- Covers the carriage of a linear axis and leaves its tool pads free. Datum: carriage centre, heights from the screw's axis.
- Pads: two bars, y 8.7 to 13.9 each side, x ±22.5, tops at 19. Each is notched 6.8 mm long, at x = 7.5 on the −y side and −7.5 on the +y side. The notch floors are at 16.1 and have M2 threads.
- A moving steel strip crests at 16.5 in the middle.
- Switch-flag seats: 22 mm long, out to y ±15.1, top at 15.7.
- A strip deflector at each end must be kept from sliding out. Its body is 22 mm wide, 15.9 high and ends at x = 28.2. A nose 19.8 mm wide and 15.3 high runs on to 29.8.
- The profile's top passes at 12.5.
- Hand knocks, 180 mm/s, indoors. Tool plates lie flat on the pads.
- 3,000 a year.

It is a thin shell with windows and carries no tool load, so it is injection-moulded in PC-ABS, which stands knocks. The wall is 1.1 mm.

The top is at 18.4, so the pads stand 0.6 mm proud and a tool plate never touches plastic. The ceiling's underside at 17.3 clears the strip's crest by 0.8 mm. The rim ends at 12.9, 0.4 mm above the profile.

Each bar gets a long and a short window with 0.2 mm of play. The bridge between them carries a small boss down to the notch, where an M2 screw holds the cover. Under a knock the window's rim must bear on the pad and spare the screw, so the screw needs more play than the rim's 0.2 mm. A 2.3 mm hole would leave it only 0.15 mm, and a 4.2 mm pocket would leave its 4 mm head 0.1 mm, so the screw would take the knock first. The hole is therefore 2.6 mm and the pocket 4.6 mm, which gives both 0.3 mm. That is enough even for a knock on a corner, where the rim closes 0.2 mm both ways and the cover moves 0.28 mm. The boss is 5.6 mm, which keeps a wall of 0.5 mm round the pocket. That brings it within 0.1 mm of the skirt, a slot too thin for mould steel, so a web 5 mm wide joins the two there.

The end walls have gaps about 20 mm wide that reach up to 15.5. The deflector's nose passes, its wider body doesn't, so the cover retains it without more screws. The skirt is also cut away at the flag seats.

The model, in build123d:

```python
"""Carriage cover."""

import functools
import math
from build123d import *

PLUS_X = (1, 0, 0)
UP = (0, 0, 1)
DOWN = (0, 0, -1)
TABLE_LENGTH = 59
TABLE_WIDTH = 30.5
TABLE_UNDER = 12.9
PAD_Y, PAD_LENGTH, PAD_EDGES = 11.25, 45, (8.7, 13.9)
NOTCHES, NOTCH_WIDTH, NOTCH_Z = [(7.5, -PAD_Y), (-7.5, PAD_Y)], 6.8, 16.1
LUG_LENGTH = 22
LUG_TOP = 15.7
HOOD_TOP, HOOD_WALL, HOOD_SLOPE, HOOD_SCREW_SEAT = 18.4, 1.1, (5, 1.7), 17.1
DEFLECTOR_WIDTH = 19.8
DEFLECTOR_TOP = 15.3
HOOD_PLAY = 0.2


def tan(degrees):
    return math.tan(math.radians(degrees))


def outline(points, plane=Plane.XY, radius=0):
    """A polygon, rounded all round by radius, or at each point that has a radius as its third number."""
    with BuildSketch(plane) as sketch:
        with BuildLine():
            Polyline(*(point[:2] for point in points), close=True)
        make_face()
        if radius:
            fillet(sketch.vertices(), radius)
        for u, v, corner in (point for point in points if point[2:]):
            fillet(sketch.vertices().sort_by_distance((u, v, 0))[0], corner)
    return sketch.sketch


def both_sides(half):
    return [*half, *((-y, z) for y, z in reversed(half))]


def turn(points, mode=Mode.ADD, at=(0, 0, 0), along=PLUS_X):
    """Revolves a half section, given as (distance along the axis, diameter) or (distance, diameter, corner radius)."""
    axis = Plane(at, z_dir=along)
    plane = Plane(at, x_dir=along, z_dir=axis.x_dir)
    revolve(outline([(x, d / 2, *corner) for x, d, *corner in points], plane), Axis(at, along), mode=mode)


def post(at, along, d, length, draft=0, mode=Mode.ADD, tip=0):
    """A boss, pin or cored hole that narrows by its draft and is rounded at its tip."""
    end = (length, d - 2 * length * tan(draft))
    turn([(0, 0), (0, d), (*end, tip) if tip else end, (length, 0)], mode, at, along)


def hood_body(inset):
    """The carriage cover's outside, or with an inset the room under it."""
    half, top = TABLE_LENGTH / 2, HOOD_TOP - inset
    with BuildPart() as body:
        with BuildSketch(Plane.XY.offset(TABLE_UNDER)):
            RectangleRounded(TABLE_LENGTH - 2 * inset, TABLE_WIDTH - 2 * inset, 2.5 - inset)
        extrude(amount=HOOD_TOP - TABLE_UNDER + 1, taper=1)
        side = outline(both_sides([(half, TABLE_UNDER), (half, top - HOOD_SLOPE[1]), (half - HOOD_SLOPE[0], top)]), Plane.XZ)
        extrude(side, TABLE_WIDTH, both=True, mode=Mode.INTERSECT)
    return body.part


@functools.cache
def make_carriage_cover():
    ceiling, play = HOOD_TOP - HOOD_WALL, HOOD_PLAY
    with BuildPart() as hood:
        add(hood_body(0))
        chamfer(hood.edges().filter_by(Axis.X).group_by(Axis.Z)[-1], 0.4)
        add(hood_body(HOOD_WALL), mode=Mode.SUBTRACT)
        for x, y in NOTCHES:
            # Windows for a long and a short pad, with the screw's bridge between them
            middle = math.copysign(sum(PAD_EDGES) / 2, y)
            with BuildSketch(Plane.XY.offset(NOTCH_Z)):
                for start, end in ((-PAD_LENGTH / 2 - play, x - NOTCH_WIDTH / 2 + play), (x + NOTCH_WIDTH / 2 - play, PAD_LENGTH / 2 + play)):
                    with Locations(((start + end) / 2, middle)):
                        Rectangle(end - start, PAD_EDGES[1] - PAD_EDGES[0] + 2 * play)
            extrude(amount=3, mode=Mode.SUBTRACT)
            # The screw's boss, and a web that fills the slot between it and the skirt, too thin for mould steel
            post((x, y, ceiling), DOWN, 5.6, ceiling - NOTCH_Z, 2)
            with BuildSketch(Plane.XY.offset(ceiling)):
                with Locations((x, y + math.copysign(1.6, y))):
                    Rectangle(5, 3.2)
            extrude(amount=NOTCH_Z - ceiling, taper=2)
            # Pocket and hole leave the screw 0.3 of play, more than the windows have, so that their rim takes a knock
            post((x, y, HOOD_SCREW_SEAT), UP, 4.6, 2, -2, Mode.SUBTRACT)
            post((x, y, NOTCH_Z), UP, 2.6, 2, mode=Mode.SUBTRACT)
        # Gaps in the skirt for the flag seats and the deflectors
        for plane, width, top, reach in ((Plane.XZ, LUG_LENGTH, LUG_TOP + play, 14), (Plane.YZ, DEFLECTOR_WIDTH, DEFLECTOR_TOP + play, 28)):
            gap = both_sides([(width / 2 + play + 0.15, TABLE_UNDER), (width / 2 + play, top)])
            for way in (-1, 1):
                extrude(outline(gap, plane.offset(way * reach)), 2, dir=plane.z_dir * way, mode=Mode.SUBTRACT)
    return hood.part


result = make_carriage_cover()
```
